A coil spring presses a robot's drive wheel onto the floor. An upright M8 screw runs down through the spring, and turning it sets the wheel's load. This part passes the spring's force to the screw's head.

Measured from the spring's upper end face, on the screw's axis:

- Below: a spring of 2 mm wire, 20 mm outside and 16 mm inside, with closed ends.
- Above: a cap screw's head, 13 mm across, on an 8 mm shank.
- Force: 45 N at rest, 110 N with the wheel fully up.
- The spring's lower end tilts by up to 6.5° as the wheel moves; its upper end must stay centred.
- The screw must turn freely in the part.
- Indoors, near a damp floor. Needed: 300 a year.

The spring is wider than the screw's head, so a flange has to bridge them and something has to keep the coils centred. Both are round about one axis, which makes this a turned part from aluminium bar: turned, drilled and parted off, then faced on the other side.

The flange is 24 mm across, 2 mm beyond the spring all round, and 4 mm thick. The spring pushes at a mean diameter of 18 mm and the head holds at 13, so 110 N acts on a lever of only 2.5 mm.

A spigot 15.5 mm across enters the spring with 0.25 mm of play each side. At 6 mm long it reaches past the closed end coil, so the spring cannot slip off as its foot tilts. Its end has a 1 mm chamfer to find the coil. The 8.5 mm bore lets the M8 screw turn.

The model, in CadQuery:

```python
"""Spring cap. Its spigot points up, from the face that the spring bears on."""

import cadquery as cq

SPRING_CAP, SPRING_SPIGOT, SPRING_CAP_BORE = (24, 4), (15.5, 6), 8.5

(outside, thickness), (spigot, length) = SPRING_CAP, SPRING_SPIGOT
cap = (
    cq.Workplane("XY")
    .circle(outside / 2)
    .extrude(-thickness)
    .union(cq.Workplane("XY").circle(spigot / 2).extrude(length))
    .faces(">Z")
    .chamfer(1)
    .faces(">Z")
    .workplane()
    .hole(SPRING_CAP_BORE)
)

result = cap
```
